This shaft carries a servo motor's rotor and drives the customer's machine. All stations are in mm behind the mounting face. The output is 14 h6, ends at -30, and takes a 5 × 5 × 22.5 key centred at -17.5 and an M5 screw. A seal runs on 15 mm from -2.7 to 1.3. A bearing of 15 mm bore sits from 3.5 to 14.5, with a 1 mm retaining ring before it; one of 12 mm bore sits from 89 to 97. Rotor cores of 15 mm bore fill 26 to 76, with a key tab 2.95 wide reaching in to radius 6.5, between two 4 mm balance rings of 14.98 bore. A magnet hub of 8 mm bore covers 103.5 to 110, its M3 set screw at 106.75. Loads are 245 N radial at -17.5, 74 N axial and 3.82 N m, at up to 5000 rpm. 50,000 a year.

The bearings stand 84 mm apart, so 245 N outside puts 77 N on the rear one. The worst bending is in the 14.5 mm relief under the front bearing: 77 × 79.4 / 299 mm³ = 20 MPa. Plain C45 is ample, and its seal track can be induction hardened.

The shaft is turned from bar, then ground between centres so that all seats share one axis. Reliefs 0.9 mm wide let the wheel run out. The mouths at both ends are 60° cones, like the centres: 6.4 mm wide and 1.2 mm deep at the M5 hole, 4 mm wide and 1.7 mm deep at the tail. In a 90° countersink a 60° centre would bear only on the inner edge, at the M5 end on the thread itself.

A 19 mm collar from 14.5 to 22 stops the front bearing on one side and the balance ring on the other. Balance rings, cores, rear bearing and hub slide on from the rear, so the diameters step down that way: 15.03, 14.5, 12.01 and 7.98 mm. Bearings sit 0.01 mm tight and cores 0.03 mm.

The cores' keyway is 3 mm wide and open to the rear, so the tabs slide in. A flat, 3.3 mm from the axis, takes the set screw.

The part in FreeCAD (millimetres):

```python
"""Shaft."""

from math import radians, tan
import FreeCAD as App
import Part
from FreeCAD import Vector

lead_in = 0.5
slip = 0.02  # play of the tail in the magnet hub, on the diameter
front_bearing = dict(bore=15, outside=35, width=11, inner_ring=21.4, outer_ring=21.9)  # 6202
rear_bearing = dict(bore=12, outside=28, width=8, inner_ring=17.1, outer_ring=17.6)  # 6001
front_bearing_at, rear_bearing_at = 3.5, 89
front_bearing_end = front_bearing_at + front_bearing["width"]
shaft_clip_groove_d = 14.3
shaft_clip_groove_w = 1.1
shaft_d, shaft_out, shaft_step_at = 14, 30, -5  # the shoulder stops the customer's hub clear of the motor
key_w, key_length, key_at, keyway_depth = 5, 22.5, -17.5, 3
keyway_w = key_w - 0.02  # P9
end_thread, end_core, end_thread_depth, end_drill_depth = 5, 4.2, 10, 13
bearing_press, core_press = 0.01, 0.03
collar_d, core_bore, neck_d, tail_d, tail_at, shaft_end_at = 19, 15, 14.5, 8, 97.5, 110
tail_flat_r, tail_flat_at, tail_centre_d, tail_centre_depth = 3.3, 104.5, 2, 3
relief_w, relief_depth = 0.9, 0.25  # run-out for the grinding wheel
stack_at, sheet_t, sheets = 26, 0.5, 100
stack_length = sheets * sheet_t
core_keyway_w = 3
core_keyway_r = 6.3
balance_t = 4

origin, x_axis, z_axis = Vector(0, 0, 0), Vector(1, 0, 0), Vector(0, 0, 1)


def lean(depth, angle):
    """How far a slope at that angle moves over that depth."""
    return depth * tan(radians(angle))


def half_section(*points):
    """A closed outline of (radius, z), ready to revolve."""
    corners = [Vector(r, 0, z) for r, z in points]
    return Part.Face(Part.makePolygon(corners + corners[:1]))


def band(inside_d, outside_d, z0, z1):
    return half_section((inside_d / 2, z0), (outside_d / 2, z0), (outside_d / 2, z1), (inside_d / 2, z1))


def drilled(d, depth, thread=0, thread_depth=0, mouth=0):
    """A blind hole down from z = 0 with the drill's point, its thread at the major diameter, and a 60° mouth for a centre."""
    top = (thread or d) / 2
    rim = [(mouth / 2, 0), (top, -lean(mouth / 2 - top, 60))] if mouth else [(top, 0)]
    step = [(top, -thread_depth), (d / 2, -thread_depth)] if thread else []
    section = half_section((0, 0), *rim, *step, (d / 2, -depth), (0, -depth - lean(d / 2, 31)))
    return section.revolve(origin, z_axis, 360)


def slot(w, y, z0, z1, height):
    """A round-ended slot along z, its end centres at z0 and z1, rising from its floor at y."""
    r = w / 2
    a, b = Vector(-r, y, z0), Vector(-r, y, z1)
    c, d = Vector(r, y, z1), Vector(r, y, z0)
    outline = [
        Part.LineSegment(a, b),
        Part.Arc(b, Vector(0, y, z1 + r), c),
        Part.LineSegment(c, d),
        Part.Arc(d, Vector(0, y, z0 - r), a),
    ]
    return Part.Face(Part.Wire([e.toShape() for e in outline])).extrude(Vector(0, height, 0))


collar_end, core_seat_end = stack_at - balance_t, stack_at + stack_length + balance_t + lead_in
shaft_steps = dict(
    output=(shaft_d, -shaft_out, shaft_step_at),
    front_journal=(front_bearing["bore"] + bearing_press, shaft_step_at, front_bearing_end),
    collar=(collar_d, front_bearing_end, collar_end),
    core_seat=(core_bore + core_press, collar_end, core_seat_end + lead_in),
    neck=(neck_d, core_seat_end + lead_in, rear_bearing_at),
    rear_journal=(rear_bearing["bore"] + bearing_press, rear_bearing_at, tail_at),
    tail=(tail_d - slip, tail_at, shaft_end_at))
shaft_grooves = dict(
    output=(shaft_d - 2 * relief_depth, shaft_step_at - relief_w, relief_w),
    clip=(shaft_clip_groove_d, front_bearing_at - shaft_clip_groove_w, shaft_clip_groove_w),
    front_journal=(front_bearing["bore"] - 2 * relief_depth, front_bearing_end - relief_w, relief_w),
    core_seat=(core_bore - 2 * relief_depth, collar_end, relief_w),
    rear_journal=(rear_bearing["bore"] - 2 * relief_depth, rear_bearing_at, relief_w))
shaft_chamfers = [("output", 1, 0.5, 0.5), ("front_journal", 1, 0.7, 0.35), ("core_seat", 2, 0.7, 0.26), ("rear_journal", 2, 0.4, 0.3), ("tail", 2, 0.4, 0.4)]
end_mouth, tail_mouth = 6.4, 4  # 60° cones, for the centres
keyway_floor = shaft_d / 2 - keyway_depth

steps = [Part.makeCylinder(d / 2, z1 - z0, Vector(0, 0, z0)) for d, z0, z1 in shaft_steps.values()]
shaft = steps[0].multiFuse(steps[1:]).removeSplitter()
for d, z0, w in shaft_grooves.values():
    shaft = shaft.cut(band(d, collar_d, z0, z0 + w).revolve(origin, z_axis, 360))
for step, end, along, across in shaft_chamfers:
    r, z, inward = shaft_steps[step][0] / 2, shaft_steps[step][end], 1 if end == 1 else -1
    section = half_section((r - across, z), (r + across, z), (r + across, z + 2 * inward * along))
    shaft = shaft.cut(section.revolve(origin, z_axis, 360))
key_reach = (key_length - keyway_w) / 2
shaft = shaft.cut(slot(keyway_w, keyway_floor, key_at - key_reach, key_at + key_reach, key_w))
# keyway for the rotor cores, open to the rear, and the flat for the magnet hub's set screw
shaft = shaft.cut(slot(core_keyway_w, core_keyway_r, stack_at, rear_bearing_at + core_keyway_w, core_keyway_w))
shaft = shaft.cut(Part.makeBox(tail_d, tail_d, tail_d, Vector(-tail_d / 2, tail_flat_r, tail_flat_at)))
end_hole = drilled(end_core, end_drill_depth, end_thread, end_thread_depth, end_mouth)
end_hole.rotate(origin, x_axis, 180)
end_hole.translate(Vector(0, 0, -shaft_out))
shaft = shaft.cut(end_hole)
tail_centre = drilled(tail_centre_d, tail_centre_depth, mouth=tail_mouth)
tail_centre.translate(Vector(0, 0, shaft_end_at))
shaft = shaft.cut(tail_centre)

result = shaft.removeSplitter()
Part.show(result)
```
